The body of a pair of robot tongs: it hangs under a plate and carries both jaw pivots. Coordinates from the middle of its top face, x along the pivots, z down.

- Plate above: M12 threads at x ±60, y ±50; screws enter from below.
- Two 20 mm pivot pins along x, at y ±118, z 45. The jaws' ears run against the body's sides, 206 mm apart. Each pin pushes up and inward with 10.5 kN and must neither turn nor slide; it has a flat under its middle, 10 mm long and 1 mm deep.
- A crosshead, 60 × 76 mm, slides on the axis up to z 80. The body is fitted over it and its 40 mm rod.
- Links swing below z 113.
- On the +x side: two M12 × 1.5 air unions at y ±26, z 90, and an M12 × 1 sensor at y 0, z 82, all opening onto the crosshead.
- It hangs 0.77 m from a wrist with little torque to spare.
- Radiant heat, scale; 300 a year.

Each kilogram here costs the wrist 7.5 N m, so the body is aluminium 6061-T6, milled from both ends and pocketed from the top.

It is 110 mm high, which stays clear of the links, and 206 mm wide between the jaws. A 110 mm bore passes the crosshead, whose diagonal is 97 mm. The pockets leave an 8 mm floor against scale, and at least 6 mm round the screw holes. The +x side has no side pocket, since the three cross holes need solid metal there.

The pivot holes run right through at 20 mm, reamed, so each pin is supported over the full width and only its ends stand out. Between pin hole and pocket 8 mm remains. An M8 set screw from below meets each pin at its middle and holds it both ways.

The M12 screws sit in counterbores 40 mm deep, which puts their heads out of the scale's way and leaves 70 mm clamped.

CAD program (build123d, mm):

```python
"""Tong body. Here z runs up from the wrist's centre, so the top face lies at z = -710 and the brief's z is -710 minus the z used here."""

import math
from build123d import *

X, Y, Z = "XYZ"
CENTRE = ((0, 0),)


def polar(radius, angle, centre=(0, 0)):
    return (centre[0] + radius * math.cos(math.radians(angle)), centre[1] + radius * math.sin(math.radians(angle)))


def grid(us, vs):
    return tuple((u, v) for u in us for v in vs)


DRAFT = 1.3
LEAD = 0.5
CLEAR = {3: 3.4, 4: 4.5, 6: 6.6, 8: 9, 10: 11, 12: 13.5, 16: 17.5, 20: 22}
HEAD = {3: 5.5, 4: 7, 6: 10, 8: 13, 10: 16, 12: 18, 16: 24, 20: 30}
EAR_BORE = 20  # shaft diameter
TONG_TOP = -710
TONG_UNDER = -820
TONG_HALF, TONG_BORE, TONG_SCREWS = 103, 100, grid((-60, 60), (-50, 50))
TONG_PORTS = ((-26, -800), (0, -792), (26, -800))  # the crosshead reaches the sensor in the middle only when the jaws shut on nothing
PIVOT_AT = (-118, -755)
PIVOT_D = EAR_BORE
SET_SCREW_WAY = 32


def point(axis, at, level):
    """The point at that level along the axis; at holds the other two coordinates in their order."""
    u, v = at
    return Vector(*{X: (level, u, v), Y: (u, level, v), Z: (u, v, level)}[axis])


def place(axis, level, way=1, at=(0, 0)):
    return Plane(point(axis, at, level), x_dir=point(axis, (1, 0), 0), z_dir=point(axis, (0, 0), way)).location


def places(axis, level, way, spots):
    return [place(axis, level, way, at) for at in spots]


def taper(length, angle=DRAFT):
    return abs(length) * math.tan(math.radians(angle))


def boss(axis, d, a, b, spots=CENTRE, mode=Mode.ADD):
    with Locations(*places(axis, (a + b) / 2, 1, spots)):
        Cylinder(d / 2, abs(b - a), rotation=(0, 0, 100), mode=mode)


def bore(axis, d, a, b, spots=CENTRE):
    boss(axis, d, a, b, spots, Mode.SUBTRACT)


def revolved(axis, profile, spots=CENTRE, mode=Mode.ADD):
    """A round body from (diameter, level) pairs."""
    with BuildSketch(Plane.XZ) as section:
        with BuildLine():
            Polyline((0, profile[0][1]), *((d / 2, level) for d, level in profile), (0, profile[-1][1]), close=True)
        make_face()
    body = revolve(section.sketch, Axis.Z, mode=Mode.PRIVATE)
    with Locations(*places(axis, 0, 1, spots)):
        add(body, rotation=(0, 0, 100), mode=mode)


def sunk(axis, m, mouth, floor, end, spots):
    """Counterbored holes for cap screws."""
    revolved(axis, [(HEAD[m] + 2, mouth), (HEAD[m] + 2, floor), (CLEAR[m], floor), (CLEAR[m], end)], spots, Mode.SUBTRACT)


def belt(axis, corners, level, grow=0):
    """The outline round circles (u, v, radius), given anticlockwise."""
    pairs = list(zip(corners, (*corners[1:], corners[0])))
    normals = [math.degrees(math.atan2(b[1] - a[1], b[0] - a[0]) - math.acos((a[2] - b[2]) / math.dist(a[:2], b[:2]))) for a, b in pairs]
    edges = []
    for (a, b), came, goes in zip(pairs, (normals[-1], *normals), normals):
        rim = [point(axis, polar(c[2] + grow, angle, c), level) for c, angle in ((a, came), (a, came + (goes - came) % 360 / 2), (a, goes), (b, goes))]
        edges += [Edge.make_three_point_arc(*rim[:3]), Edge.make_line(*rim[2:])]
    return Wire(edges)


def oblong(u0, u1, v0, v1, r):
    return ((u0 + r, v0 + r, r), (u1 - r, v0 + r, r), (u1 - r, v1 - r, r), (u0 + r, v1 - r, r))


def centred(length, width, r):
    return oblong(-length / 2, length / 2, -width / 2, width / 2, r)


def prism(axis, corners, a, b, mode=Mode.ADD, draft=0, grow=0):
    """An outline with round corners, extruded from a to b."""
    face = Face(belt(axis, corners, a, grow))
    if draft:
        loft([face, Face(belt(axis, corners, b, grow - taper(b - a, draft)))], ruled=True, mode=mode)
    else:
        extrude(face, b - a, dir=point(axis, (0, 0), 1), mode=mode)


def break_edges(part, *levels, size=LEAD, axis=Z):
    """Chamfers the outlines of the flat faces at those levels."""
    faces = [face for face in part.faces().filter_by(getattr(Axis, axis)) if round(getattr(face.center(), axis), 2) in levels]
    chamfer([edge for face in faces for edge in face.outer_wire().edges()], size)


TONG_SCREW_FLOOR = TONG_TOP - 70
TONG_ROOM = TONG_BORE + 10
CORNER_WELLS = [oblong(*sorted((u * 54, u * 93)), *sorted((v * 68, v * 100)), 12) for u, v in grid((-1, 1), (-1, 1))]
BODY_WELLS, BODY_WELL_FLOOR = (centred(88, 200, 14), oblong(-95, -40, -34, 34, 12), *CORNER_WELLS), TONG_UNDER + 8
TONG_OUTLINE = tuple((x, y, 6) for x, y in ((6 - TONG_HALF, -132), (-35, -142), (35, -142), (TONG_HALF - 6, -132), (TONG_HALF - 6, 132), (35, 142), (-35, 142), (6 - TONG_HALF, 132)))
PIVOTS = (PIVOT_AT, (-PIVOT_AT[0], PIVOT_AT[1]))
TONG_FLUTE_D, TONG_FLUTES = 22, (*grid((-20, 20), (-157, 157)), *grid((-60, 60), (-153, 153)), *grid((-112,), (-38, 38)))
SET_SCREWS = tuple((0, y) for y, _ in PIVOTS)

with BuildPart() as body:
    prism(Z, TONG_OUTLINE, TONG_UNDER, TONG_TOP)
    break_edges(body, TONG_UNDER, TONG_TOP)
    bore(Z, TONG_ROOM, TONG_UNDER, TONG_TOP)
    bore(Z, TONG_FLUTE_D, TONG_UNDER, TONG_TOP, TONG_FLUTES)
    for well in BODY_WELLS:
        prism(Z, well, BODY_WELL_FLOOR, TONG_TOP, Mode.SUBTRACT)
    sunk(Z, 12, TONG_UNDER, TONG_SCREW_FLOOR, TONG_TOP, TONG_SCREWS)
    bore(X, PIVOT_D, -TONG_HALF, TONG_HALF, PIVOTS)
    bore(Z, CLEAR[8], TONG_UNDER, TONG_UNDER + SET_SCREW_WAY, SET_SCREWS)
    bore(Z, 8, TONG_UNDER, PIVOT_AT[1], SET_SCREWS)
    bore(X, 12, 40, TONG_HALF, TONG_PORTS)  # two for cooling air, one for the grip sensor

result = body.part
```
